Outer shell of a robotic mower, 10,000 a year, in sun and rain. Datum: ground under the drive axle's middle; x right, y forward, z up, mm.

- Meets the base's rim at z 110. The rim's outside: x ±153 at the sides, set back to ±144 beside the wheels (y -65 to 89), radius 247 about (0, 96) at the tail, 251 about (0, 139) at the nose, and hollowed to radius 193 about (±325, 15) behind the wings. Eight 4.2 screws rise through cups 9.1 wide, with floors at (±36, -116, 140), (±137, -90, 150), (±188, 205, 128) and (±85, 316, 134).
- Fenders, radius 126 about the axle (z 118), join at x ±184. Their 3.5 screws: (±167, ±58, 204), (±167, 0, 221).
- Display panel: through (0, -78, 191), rising forward at 26 degrees. Across and up it: LCD 72 x 44 at (3, 28); keys at (-47, 42), (-47, 14), (-25, -11), (3, -11), (31, -11). A pane, 82 x 55 x 1, lies flush over the LCD; a glued overlay film, 162 x 94, covers the pane's edge and the key openings. Housing screws: (±66, -75, 176), (±66, -39, 193).
- Two M4 rain contacts, 9.5 apart, near (0, -136, 150).
- Clears a lid reaching z 164.
- Takes a badge film 78 long, 112 wide at its rear and 96 at its front.
- No visible fixing screws or gate mark.

The cover lives in sunlight and has a curved shape with many fixing points, so it is injection moulded in ASA, with a nominal wall of 3 mm.

All fixing screws come from below into 18 bosses inside: eight for the base, six for the fenders and four for the display housing. The bosses for the base are 8.5 mm across at their ends, so they drop into the 9.1 mm cups and centre the cover before any screw is driven.

The openings for the LCD and the five keys run straight up, although the panel slopes. They therefore leave the mould in the same direction as the rest and need no slide. The two rain contacts stand square to their sloping floor, so their 4.2 mm holes are drilled afterwards.

The badge lies on a flat land sunk 1.3 mm into the crown. The sprue enters there and is drilled out to a 7 mm hole, which the film covers. A scoop behind the crown makes room for the raised display panel. The groove and three chevrons are styling.

The part in CadQuery (millimetres):

```python
"""Top cover."""

import cadquery as cq
from math import atan2, cos, hypot, pi, radians, sin, sqrt, tan


def both(points):
    """The points and their mirror images across the mower's middle."""
    return [(side * x, *rest) for x, *rest in points for side in (-1, 1)]


WALL = 3
DRAFT, CORE_DRAFT = 1, 0.6  # degrees
SIDES = (-1, 1)
LARGE, MEDIUM, SMALL = 4.2, 3.5, 2.9  # thread-forming screws
PILOT = {LARGE: 3.3, MEDIUM: 2.7, SMALL: 2.3}
BOSS = {LARGE: 9, MEDIUM: 7.5, SMALL: 6.5}
RIM_Z = 110
BODY_X = 154
TAIL_Y, TAIL_R = 96, 248  # centre and radius of the rear wall
HOOD_Y, HOOD_R = 139, 252  # centre and radius of the hood
NOTCH_AT, NOTCH_R = (325, 15), 192  # the sweep of each wing's rear wall
CORNER_R = 4
SKIRT_LEAN = 2  # degrees
HOOD_PROFILE = [(251.3, 128), (247, 139), (233, 147), (200, 156), (150, 163), (60, 168)]  # radius, z
SPINE = [
    (-160, 165, 148, 14, 175, 128, 195, 114),
    (-115, 193, 137, 13, 162, 161, 185, 144),
    (-70, 217, 124, 11, 151, 184, 178, 165),
    (-25, 234, 111, 9, 143, 196, 172, 174),
    (20, 245, 104, 7, 137, 196, 168, 173),
    (65, 249, 101, 6, 131, 188, 165, 166),
    (110, 248, 99, 5, 125, 179, 162, 159),
    (155, 242, 96, 4, 117, 176, 153, 159),
    (200, 233, 89, 4, 106, 175, 139, 159),
    (245, 223, 80, 4, 94, 173, 121, 158),
    (290, 207, 66, 7, 79, 168, 101, 155),
    (325, 188, 53, 12, 65, 155, 84, 145),
    (355, 165, 40, 14, 50, 137, 65, 130),
    (376, 137, 29, 10, 38, 119, 49, 114),
]
SHOULDER_ROUND = 12
BLENDS = [(3, [(0, 0, 228)]), (3, [(0, 7, 232), (0, 10, 243)]), (2, both([(198, 161, 156)])), (2.5, [(0, -151, 141), *both([(135, -109, 184)])])]
GROOVE = [(0, 299), (21, 296), (40, 281), (55, 244), (64, 199), (68, 153), (67, 110), (65, 65), (66, 30), (73, -3), (86, -35), (106, -73), (124, -112), (132, -130)]
GROOVE_R, GROOVE_DEPTH = 6, 1.2
CHEVRONS = [(72, 16, 7), (51, 20, 8), (31, 27, 10)]  # y, half width, point
CHEVRON_HEIGHT = 1
PLATE_Y, PLATE_LENGTH, PLATE_WIDTHS, PLATE_SINK = 202, 78, (112, 96), 1.3  # name plate
SPRUE_Y, SPRUE_HOLE = 175, 7  # under the name plate
DECK_SLOPE, PANEL_SLOPE = 30, 26
DECK = cq.Plane((0, -150, 142), (1, 0, 0), (0, -sin(radians(DECK_SLOPE)), cos(radians(DECK_SLOPE))))
PANEL = cq.Plane((0, -78, 191), (1, 0, 0), (0, -sin(radians(PANEL_SLOPE)), cos(radians(PANEL_SLOPE))))
SCOOP_FLOOR = [(0, 181), (23, 178), (46, 166), (66, 146), (83, 118), (96, 88), (102, 58), (102, 28), (98, -12)]
SCOOP_TOP, SCOOP_RISE = [(0, 200), (27, 196), (54, 182), (76, 158), (93, 125), (107, 90), (120, 58), (127, 28), (130, -12)], 40
ISLAND_TOP = [(0, 86), (23, 83), (44, 73), (63, 55), (78, 30), (86, 5), (83, -8), (67, -18), (38, -25), (0, -28)]
ISLAND_FOOT, ISLAND_DROP = [(0, 100), (26, 96), (50, 84), (70, 62), (86, 33), (95, 3), (93, -17), (73, -33), (40, -42), (0, -46)], 12
CRESCENTS = [((89, 52), (52, 42), (17, 38), (52, 34), (17, 29)), ((83, 37), (50, 27), (17, 23), (50, 18), (17, 13))]
CRESCENT_DEPTH, CRESCENT_JOG = 1.2, 2
RAIN_V, RAIN_PITCH, RAIN_POCKET, RAIN_DEPTH = 16, 9.5, (31, 21), 2.5
WINDOW_AT = (3, 28)
KEY_PITCH = 28
KEY_HOLE = 9  # in the cover, for the stem of a switch
KEYS = [(-47, WINDOW_AT[1] + KEY_PITCH / 2), (-47, WINDOW_AT[1] - KEY_PITCH / 2), *[(WINDOW_AT[0] + k * KEY_PITCH, -11) for k in (-1, 0, 1)]]
LCD = (72, 44, 7.5)
PANE = (82, 55, 1)  # lies on a ledge in the cover
DISPLAY_BOARD_V = 18
HOUSING_EARS = both([(66, -22), (66, 18)])
EAR_SINK = 10.5
DISPLAY_GASKET_GAP = 1.3
WHEEL_R = 118
AXLE_Z = WHEEL_R
SEAM_X = 184
FENDER_X = 221
FENDER_R = 126
FENDER_FROM, FENDER_TO = 34, 152
DOME = [(SEAM_X, FENDER_R), (176, 125.5), (168, 121), (160, 110), (154, 100), (142, 86), (118, 66)]
VALLEY_AT, VALLEY_W = (137, 8, 199), 14  # the blend between dome and spine, at its middle
FENDER_SCREW_X, FENDER_SCREWS = 167, [(-58, 204), (0, 221), (58, 204)]  # y, z
TOWERS = both([(36, -116, 140), (137, -90, 150), (188, 205, 128), (85, 316, 134)])


def slope(angle):
    return tan(radians(angle))


def round_trip(half):
    """A half outline that starts on the middle line, led round both sides."""
    return [(-x, y) for x, y in reversed(half[1:])] + list(half)


def post(d, root, tip, at, draft=DRAFT):
    """A drafted boss or core along z, d across at its tip."""
    height = abs(tip - root)
    return cq.Solid.makeCone(d / 2 + height * slope(draft), d / 2, height, cq.Vector(*at, root), cq.Vector(0, 0, tip - root))


def pilot(screw, mouth, floor, at):
    """The cored hole for a thread-forming screw, of its nominal size 6 deep."""
    return post(PILOT[screw] - 2 * (abs(floor - mouth) - 6) * slope(CORE_DRAFT), mouth, floor, at, CORE_DRAFT)


def rounded(outline, r, corners=None):
    """A closed outline with all its corners rounded, or only so many from the rear."""
    face = cq.Face.makeFromWires(outline)
    return face.fillet2D(r, sorted(face.Vertices(), key=lambda corner: corner.Y)[:corners]).outerWire()


def rounded_rect(width, length, r):
    return rounded(cq.Workplane().rect(width, length).val(), r)


def drafted(outline, z0, z1, inset0, inset1):
    """An outline raised from z0 to z1, inset by so much at each end."""
    return cq.Solid.makeLoft([outline(inset).moved(cq.Location((0, 0, z))) for z, inset in ((z0, inset0), (z1, inset1))], True)


def block(root, tip, z0, z1, at, r):
    """A box along z with the sides root at z0 and tip at z1."""
    return cq.Solid.makeLoft([rounded_rect(*size, r).moved(cq.Location((*at, z))) for z, size in ((z0, root), (z1, tip))], True)


def beside(points, distance):
    """The points moved sideways, to the left of their run."""
    moved = []
    for k, (x, y) in enumerate(points):
        (x0, y0), (x1, y1) = points[max(k - 1, 0)], points[min(k + 1, len(points) - 1)]
        run = hypot(x1 - x0, y1 - y0)
        moved.append((x - distance * (y1 - y0) / run, y + distance * (x1 - x0) / run))
    return moved


def level(shape, x, y):
    """The highest point of a shape over (x, y), and the normal there."""
    line = cq.Edge.makeLine(cq.Vector(x, y, 0), cq.Vector(x, y, 300))
    point = max((end.Center() for end in line.intersect(shape).Vertices()), key=lambda hit: hit.z)
    face = shape.facesIntersectedByLine((x, y, 0), (0, 0, 1))[-1]
    return point, face.normalAt(point)


def edges_at(shape, middles):
    return list({min(shape.Edges(), key=lambda edge: (edge.positionAt(0.5) - cq.Vector(*middle)).Length) for middle in middles})


def body_plan(inset=0):
    """Tail, sides and swept wings; the hood rounds off the front."""
    x, notch_r, tail_r, reach = BODY_X - inset, NOTCH_R + inset, TAIL_R - inset, HOOD_R + 20
    corner_y = TAIL_Y - sqrt(tail_r**2 - x**2)
    root, middle, tip = [(u, NOTCH_AT[1] + sqrt(notch_r**2 - (NOTCH_AT[0] - u) ** 2)) for u in (x, (x + reach) / 2, reach)]
    plan = (
        cq.Workplane()
        .moveTo(-x, corner_y)
        .threePointArc((0, TAIL_Y - tail_r), (x, corner_y))
        .lineTo(*root)
        .threePointArc(middle, tip)
        .lineTo(reach, HOOD_Y + reach)
        .lineTo(-reach, HOOD_Y + reach)
        .lineTo(-reach, tip[1])
        .threePointArc((-middle[0], middle[1]), (-x, root[1]))
        .close()
    )
    return rounded(plan.val(), CORNER_R, 2)


def hood(inset, floor):
    crest = beside(HOOD_PROFILE, inset)
    skirt = (HOOD_R - inset + (RIM_Z - floor) * slope(SKIRT_LEAN), floor)
    return (
        cq.Workplane("XZ")
        .spline(crest)
        .lineTo(0, crest[-1][1])
        .lineTo(0, floor)
        .lineTo(*skirt)
        .close()
        .revolve(360, (0, 0, 0), (0, 1, 0))
        .rotate((0, 0, 0), (0, 0, 1), -90)
        .translate((0, HOOD_Y, 0))
    )


def spine_section(row, sink, floor):
    """Crown, rounded shoulders and flared flanks across the spine, sunk by that much."""
    y, crown, shoulder_x, fall, foot_x, foot_z, toe_x, toe_z = row
    pull = sink * tan(atan2(crown - fall - foot_z, foot_x - shoulder_x) / 2) * 0.9
    shoulder, foot = cq.Vector(shoulder_x - pull, y, crown - fall - sink), cq.Vector(foot_x - pull, y, foot_z - sink)
    toe = cq.Vector(toe_x - pull / 3, y, toe_z - sink)
    reach = min(SHOULDER_ROUND, 0.2 * shoulder_x)
    share = reach / (0.35 * shoulder.x)
    guide = cq.Vector(0.65 * shoulder.x, y, shoulder.z + fall / (0.75 + share / 4))
    upper, lower = shoulder + (guide - shoulder) * share, shoulder + (foot - shoulder).normalized() * reach
    base = cq.Vector(toe.x, y, floor)
    other = lambda p: cq.Vector(-p.x, y, p.z)
    flank = [[upper, shoulder, lower], [lower, foot, foot, toe], [toe, base]]
    curves = [[other(upper), other(guide), guide, upper], *flank, [base, other(base)]]
    curves += [[other(p) for p in reversed(curve)] for curve in reversed(flank)]
    return cq.Wire.assembleEdges([cq.Edge.makeBezier(curve) for curve in curves])


def spine(inset, floor):
    rises = beside([row[:2] for row in SPINE], 1)
    return cq.Solid.makeLoft([spine_section(row, inset / (rise[1] - row[1]), floor) for row, rise in zip(SPINE, rises)])


SPINE_TOP = spine(0, RIM_Z - 2)


def spine_plane(y, sink):
    """The plane that touches the spine on its middle line at y, sunk by that much."""
    point, normal = level(SPINE_TOP, 0, y)
    normal = cq.Vector(0, normal.y, normal.z).normalized()
    return cq.Plane(point - normal * sink, (1, 0, 0), normal)


def closed_curve(half, knots=24):
    """A symmetric outline without a corner at its seam."""
    lap = cq.Edge.makeSpline([cq.Vector(*p) for p in round_trip(half)], tangents=[cq.Vector(-1, 0, 0), cq.Vector(-1, 0, 0)])
    return cq.Wire.assembleEdges([cq.Edge.makeSpline(lap.positions([k / knots for k in range(knots)]), periodic=True)])


def scoop(grow):
    """The hollow behind the spine, less the display island that stands in it."""
    down = grow / cos(radians(DECK_SLOPE))
    arches = []
    for half, rise in ((SCOOP_FLOOR, 0), (SCOOP_TOP, SCOOP_RISE)):
        arch = cq.Workplane().spline(beside(round_trip(half), grow * 0.9), parameters=list(range(2 * len(half) - 1))).close().val()
        arches.append(arch.moved(cq.Location((0, 0, rise - down)) * DECK.location))
    steps = [
        closed_curve([(x * (1 - grow / 200), v) for x, v in half]).moved(PANEL.location * cq.Location((0, 0, -drop - grow)))
        for half, drop in ((ISLAND_FOOT, ISLAND_DROP), (ISLAND_TOP, 0))
    ]
    return cq.Workplane(obj=cq.Solid.makeLoft(arches, True)).cut(cq.Solid.makeLoft(steps, True))


def fender_end(x, radius, angle):
    return cq.Vector(x, -radius * cos(radians(angle)), AXLE_Z + radius * sin(radians(angle)))


def fender_reach(margin, floor):
    """The ground that the right dome covers, raised with draft."""
    ends = [(x, fender_end(x, r + margin, angle).y) for angle, marks in ((FENDER_FROM, DOME[4::-4]), (FENDER_TO, DOME[:5:4])) for x, r in marks]
    return (
        cq.Workplane("XY", origin=(0, 0, floor))
        .polyline([(100, ends[0][1]), *ends[:2], (FENDER_X, ends[1][1]), (FENDER_X, ends[2][1]), *ends[2:], (100, ends[3][1])])
        .close()
        .extrude(2 * FENDER_R, taper=DRAFT)
    )


def dome(inset, floor):
    """The right wheel's dome, carried down to the rim within the fender's ends."""
    curve = beside(DOME, inset)
    curve[0] = (SEAM_X + inset, FENDER_R - inset)
    return (
        cq.Workplane(cq.Plane((0, 0, AXLE_Z), (1, 0, 0), (0, 1, 0)))
        .spline(curve)
        .lineTo(curve[-1][0], 0)
        .lineTo(curve[0][0], 0)
        .close()
        .revolve(360, (0, 0, 0), (-1, 0, 0))
        .intersect(fender_reach(6 - 1.6 * inset, floor))
    )


def under_fender():
    """What lies beside the body below the right fender's ends."""
    rear, front = (fender_end(0, 2 * FENDER_R, angle) for angle in (FENDER_FROM, FENDER_TO))
    return (
        cq.Workplane("YZ", origin=(BODY_X + 0.5, 0, 0))
        .polyline([(0, AXLE_Z), (rear.y, rear.z), (rear.y, RIM_Z - 9), (front.y, RIM_Z - 9), (front.y, front.z)])
        .close()
        .extrude(SEAM_X + 10 - BODY_X)
        .intersect(fender_reach(7.5, RIM_Z - 10))
    )


def pair(shape):
    return shape.mirror("YZ", (0, 0, 0), union=True)


def skin(inset, floor):
    """Hood and spine within the body's walls, with the scoop taken out."""
    top = 2 * FENDER_R + 10
    walls = drafted(body_plan, floor, top, *(inset + (z - RIM_Z) * slope(SKIRT_LEAN) for z in (floor, top)))
    return hood(inset, floor - 4).union(spine(inset, floor - 2)).intersect(walls).cut(scoop(inset))


def valley_blend(body, width):
    """A hollow strip that fills the crease between the right dome and the spine, and runs out at both ends."""
    crease, = edges_at(body, [VALLEY_AT])
    sections = []
    for share in (k / 12 for k in range(1, 12)):
        middle = crease.positionAt(share)
        flank, arch = (level(body, middle.x + side * width / 2 * sin(pi * share), middle.y)[0] - cq.Vector(0, 0, 0.15) for side in SIDES)
        keel = middle - cq.Vector(0, 0, WALL / 2)
        sections.append(cq.Wire.assembleEdges([cq.Edge.makeBezier([flank, middle, arch]), cq.Edge.makeLine(arch, keel), cq.Edge.makeLine(keel, flank)]))
    return cq.Workplane(obj=cq.Solid.makeLoft(sections))


def crescent(marks, jog, inset):
    tip, upper_mid, upper_end, lower_mid, lower_end = marks
    upper = [(tip[0] - inset, tip[1] + 2 - 1.4 * inset), *[(x, v - inset) for x, v in (upper_mid, upper_end)]]
    lower = [(tip[0] - inset, tip[1] - 2 + 0.5 * inset), *[(x, v + inset) for x, v in (lower_mid, lower_end)]]
    left_upper, left_lower = ([(-x, v) for x, v in edge] for edge in (upper, lower))
    (x0, v0), (x1, v1) = upper[-1], lower[-1]
    return (
        cq.Workplane()
        .moveTo(*upper[0])
        .threePointArc(upper[1], upper[2])
        .lineTo(x0 - 4, v0 + jog)
        .lineTo(4 - x0, v0 + jog)
        .lineTo(-x0, v0)
        .threePointArc(left_upper[1], left_upper[0])
        .lineTo(*left_lower[0])
        .threePointArc(left_lower[1], left_lower[2])
        .lineTo(4 - x1, v1 + jog)
        .lineTo(x1 - 4, v1 + jog)
        .lineTo(x1, v1)
        .threePointArc(lower[1], lower[0])
        .close()
        .val()
    )


def plate_plane():
    return spine_plane(PLATE_Y, PLATE_SINK)


def plate_outline(grow=0):
    rear, front, half = PLATE_WIDTHS[0] / 2 + grow, PLATE_WIDTHS[1] / 2 + grow, PLATE_LENGTH / 2 + grow
    outline = cq.Workplane().polyline([(-rear, -half), (rear, -half), (front, half), (-front, half)]).close()
    return rounded(outline.val(), 4 + grow)


def cover_body(hollows=()):
    """The cover less the given hollows, with all that is worked into its face."""
    lift = GROOVE_R - GROOVE_DEPTH
    path = cq.Edge.makeSpline([point + normal * lift for point, normal in (level(SPINE_TOP, x, y) for x, y in round_trip(GROOVE))])
    cover = skin(0, RIM_Z).union(pair(dome(0, RIM_Z)))
    cover = cover.union(pair(valley_blend(cover.val(), VALLEY_W)))
    for hollow in hollows:
        cover = cover.cut(hollow)
    for radius, middles in BLENDS:
        cover = cover.newObject(edges_at(cover.val(), middles)).fillet(radius)
    # Groove round the middle panel
    run = path.tangentAt(0)
    start = cq.Plane(path.startPoint(), cq.Vector(0, 0, 1) - run * run.z, run)
    cover = cover.cut(cq.Workplane(start).circle(GROOVE_R).sweep(path, transition="transformed"))
    # Chevrons
    for y, half, point in CHEVRONS:
        chevron = (
            cq.Workplane(spine_plane(y + point / 2, CHEVRON_HEIGHT))
            .polyline([(-half - 1, -point / 2 - 2), (0, -point / 2 + 1), (half + 1, -point / 2 - 2), (half + 1, -point / 2 + 2.5), (0, point / 2 + 2.5), (-half - 1, -point / 2 + 2.5)])
            .close()
            .extrude(2 * CHEVRON_HEIGHT, taper=38)
        )
        cover = cover.union(chevron)
    # Flat land for the name plate
    land = cq.Solid.extrudeLinear(plate_outline(0.5), [], cq.Vector(0, 0, WALL), -20)
    cover = cover.cut(land.moved(plate_plane().location))
    # Crescents and the pocket of the rain contacts
    for marks, jog in zip(CRESCENTS, (CRESCENT_JOG, 0.5)):
        ends = [crescent(marks, jog, inset).moved(DECK.location * cq.Location((0, 0, rise))) for rise, inset in ((-CRESCENT_DEPTH, 1.3), (0.2, -0.2))]
        cover = cover.cut(cq.Solid.makeLoft(ends, True))
    floor = [size - 2 * RAIN_DEPTH - 2 for size in RAIN_POCKET]
    pocket = block(floor, [size + 1 for size in RAIN_POCKET], -RAIN_DEPTH, 0.4, (0, RAIN_V), 4)
    return cover.cut(pocket.moved(DECK.location))


def housing_screws():
    """On top of each ear of the display housing; the ears lie level under the cover's bosses."""
    return [PANEL.toWorldCoords((x, DISPLAY_BOARD_V + v, -WALL - DISPLAY_GASKET_GAP - EAR_SINK)).toTuple() for x, v in HOUSING_EARS]


def cover_bosses():
    """Where screws go up into the cover: x, y, z of the boss's end, and the screw."""
    fender = both([(FENDER_SCREW_X, y, z) for y, z in FENDER_SCREWS])
    return [(*at, size) for places, size in ((TOWERS, LARGE), (fender, MEDIUM), (housing_screws(), MEDIUM)) for at in places]


def cover_inside():
    """The room under the cover, less its bosses."""
    room = skin(WALL, RIM_Z - 5).union(pair(dome(WALL, RIM_Z - 7)))
    room = room.union(pair(valley_blend(room.val(), VALLEY_W + 2 * WALL)))
    room = room.union(pair(under_fender()))
    pocket = block([size + 5 for size in RAIN_POCKET], [size - 3 for size in RAIN_POCKET], -WALL + 1, -WALL - 2, (0, RAIN_V), 4)
    room = room.cut(pocket.moved(DECK.location))
    bosses = cover_bosses()
    ceilings = [level(room.val(), x, y)[0].z for x, y, _, _ in bosses]
    posts = [post(BOSS[size] - 0.5, top + 12, z, (x, y), CORE_DRAFT) for (x, y, z, size), top in zip(bosses, ceilings)]
    pilots = [pilot(size, z - 1, top - 0.5, (x, y)) for (x, y, z, size), top in zip(bosses, ceilings)]
    return room.cut(cq.Compound.makeCompound(posts)).union(cq.Compound.makeCompound(pilots))


def cover_windows():
    """The pane's ledge and the openings for the display and the switches, drawn along z; the overlay hides them."""
    shift, through = WALL * slope(PANEL_SLOPE), WALL + 2
    shapes = [(WINDOW_AT, (PANE[0] + 0.6, PANE[1] + shift), 2, PANE[2] / cos(radians(PANEL_SLOPE))), (WINDOW_AT, (LCD[0] + 2, LCD[1] + 2 + shift), 1, through)]
    shapes += [(at, (KEY_HOLE, KEY_HOLE + shift), KEY_HOLE / 2 - 0.3, through) for at in KEYS]
    windows = cq.Workplane()
    for (x, v), size, r, depth in shapes:
        ends = []
        for rise, grow in ((-depth, 0), (1, 2 * (depth + 1) * slope(DRAFT))):
            place = cq.Location((0, 0, rise)) * PANEL.location * cq.Location((x, v + shift / 2, 0))
            ends.append(rounded_rect(size[0] + grow, size[1] + grow, r).moved(place))
        windows = windows.union(cq.Solid.makeLoft(ends, True))
    return windows


def sprue_place():
    return plate_plane().toWorldCoords((0, SPRUE_Y - PLATE_Y, 0)).toTuple()


result = (
    cover_body([cover_inside(), cover_windows()])
    .copyWorkplane(cq.Workplane(DECK).workplane(offset=-RAIN_DEPTH))
    .pushPoints([(side * RAIN_PITCH / 2, RAIN_V) for side in SIDES])
    .hole(4.2, WALL + 1)
    .copyWorkplane(cq.Workplane("XY", origin=sprue_place()).workplane(offset=WALL))
    .hole(SPRUE_HOLE, 3 * WALL)
)
```
